Two of these close the ends of a curved guide on a robot's base, 800 a year in all. Each carries a single-use crash buffer that halts the robot's turning.

Measured from the buffer's axis, on the guide's end face:

- The guide offers two M16 threads, 37.5 mm to each side, 33 mm deep. Its slot is open only at the top, and runs from 25 mm below the axis to 15.8 mm above.
- The buffer is Ø40 × 90 mm with an M10 stud 18 mm long. It points into the guide, where there is room for 60 mm of it. It crushes by 55 mm at 125 kN.
- The robot's column sweeps past 69 mm above the axis.
- A sheet guard stands 54.6 mm away on the side of the robot's axis.
- Buffers are replaced on site. The area is hosed down.

The job is a strong plate behind a buffer, so a length sawn from S355 flat bar, 101.6 × 50.8 mm, is enough. Only a pocket and four holes are machined.

The buffer sits in a Ø50 pocket 30 mm deep. That leaves 60 mm standing out, and after 55 mm of crush it is still 5 mm proud. Its M10 thread goes through the remaining 20.8 mm.

The blow pulls the block off the guide. Each M16 takes 62.5 kN, or about 400 MPa; class 12.9 leaves ample margin. Between the screws the block bends with 125 × 75 / 4 = 2,340 N m. The 50 mm of steel just below the pocket alone would carry that at 109 MPa.

The top ends 30 mm above the axis, clear of the column. The block reaches 180 mm below it. Half its width, 50.8 mm, stays clear of the guard.

The block is painted against rust. Without a drain it dams the guide: hose water stands up to 40.8 mm deep round the buffer. A Ø8 hole through the pocket's floor, centred 20.5 mm below the axis, lets it out at the back. The buffer covers the top of this hole and leaves the lower 4.5 mm open. The hole's lowest edge is 0.5 mm above the floor of the slot, which keeps the drill off the pocket's wall; about that depth of water stays.

The model, in CadQuery:

```python
"""End stop. Closes either end of the channel; x runs up."""

import cadquery as cq

CLEAR = {3: 3.4, 4: 4.5, 5: 5.5, 6: 6.6, 8: 9, 10: 11, 12: 13.5, 16: 17.5, 20: 22, 24: 25}
END_STOP = (101.6, 50.8, 210)
CRASH_BUFFER, CRASH_POCKET = (40, 90, 10, 18), (50, 30)  # diameter, length, thread, stud; its pocket in the end stop

CENTRE = [(0, 0)]
END_STOP_SCREWS = [(0, -37.5), (0, 37.5)]
END_STOP_TOP = 30
END_STOP_DRAIN_D, END_STOP_DRAIN = 8, [(-20.5, 0)]  # lets hose water out of the guide; 0.5 clear of the pocket's wall

result = (
    cq.Workplane("XY", origin=(END_STOP_TOP - END_STOP[2], 0, 0))
    .box(END_STOP[2], END_STOP[0], END_STOP[1], centered=(False, True, False))
    .faces("<Z").workplane(origin=(0, 0, 0))
    .pushPoints(CENTRE).hole(CRASH_POCKET[0], CRASH_POCKET[1])
    .faces(">Z").workplane(origin=(0, 0, END_STOP[1]))
    .pushPoints(END_STOP_SCREWS).hole(CLEAR[16])
    .faces(">Z").workplane(origin=(0, 0, END_STOP[1]))
    .pushPoints(CENTRE).hole(CRASH_BUFFER[2])
    .faces(">Z").workplane(origin=(0, 0, END_STOP[1]))
    .pushPoints(END_STOP_DRAIN).hole(END_STOP_DRAIN_D)
)
```
